- Carries the two steel tongues of an accordion's lowest notes, 98 to 175 Hz. One sounds on push, the other on pull. Six per instrument, 18,000 a year.
- Each tongue has a free blade 3.8 mm wide and 44 mm long, and a heel 6 mm wide and 7 mm long. A 1.6 mm rivet goes through the heel 4 mm from the blade's root.
- The tongues sit on opposite faces, with their roots at the same end. Each swings through its own opening, with about 0.05 mm of air at its sides and tip.
- The plate closes a chamber mouth of 14 x 55 mm in a wooden block and must seal all round it. The inner tongue, heel and rivet must fit inside that mouth.
- Neighbouring plates are 19.5 mm apart between centres.
- Air pressure is up to 1.3 kPa. Low mass matters.

The slot's fit decides how well the reed speaks, so the process follows from it. The plate is blanked and pierced from 2 mm aluminium in a compound die, which fixes slots, holes and outline to each other. The slots are then shaved, because a pierced wall breaks out too roughly for a 0.05 mm gap.

Each slot is 3.9 mm wide and 44.05 mm long. The two lie 3.5 mm to either side of the centre line, so a 6 mm heel clears the chamber wall by 0.5 mm. The web between the slots is 3.1 mm and the side margins are 3.05 mm, both wider than the sheet is thick, so the punches do not distort them.

The outline of 58 x 17 mm laps the chamber by 1.5 mm all round for the wax, and leaves 2.5 mm to the next plate. Rivet holes are 1.65 mm.

The part in FreeCAD (millimetres):

```python
"""Reed plate 44."""

import FreeCAD as App
import Part
from FreeCAD import Vector

TONGUES = {44: 3.8, 32: 3.4, 26: 3.2, 21: 2.8, 17: 2.5, 12: 2.2}  # free length and width of the tongue in each size
TONGUE_PLAY = 0.05
HEEL = 7
PLATE = 2
PLATE_WIDE = 17
MARGIN = 3.5
REED_Y = 3.5
RIVET_HOLE = 1.65
RIVET_AT = 4


def plate_long(size):
    return size + HEEL + 2 * MARGIN


def rounded_box(long, wide, x, y, radius):
    """Box of plate thickness centred on x, y and z = 0, with its upright edges rounded."""
    box = Part.makeBox(long, wide, PLATE, Vector(x - long / 2, y - wide / 2, -PLATE / 2))
    upright = [e for e in box.Edges if e.BoundBox.ZLength > PLATE / 2]
    return box.makeFillet(radius, upright)


size = 44

slot_long = size + TONGUE_PLAY
slot_wide = TONGUES[size] + 2 * TONGUE_PLAY
slot_x = MARGIN - TONGUE_PLAY + slot_long / 2

plate = rounded_box(plate_long(size), PLATE_WIDE, plate_long(size) / 2, 0, 1)

slots = [rounded_box(slot_long, slot_wide, slot_x, y, 0.2) for y in (-REED_Y, REED_Y)]

# each hole is made in two halves that meet at mid-plate
holes = [
    Part.makeCylinder(RIVET_HOLE / 2, PLATE, Vector(MARGIN + size + RIVET_AT, y, z))
    for y in (-REED_Y, REED_Y)
    for z in (-PLATE, 0)
]

result = plate.cut(slots).cut(holes)
Part.show(result)
```
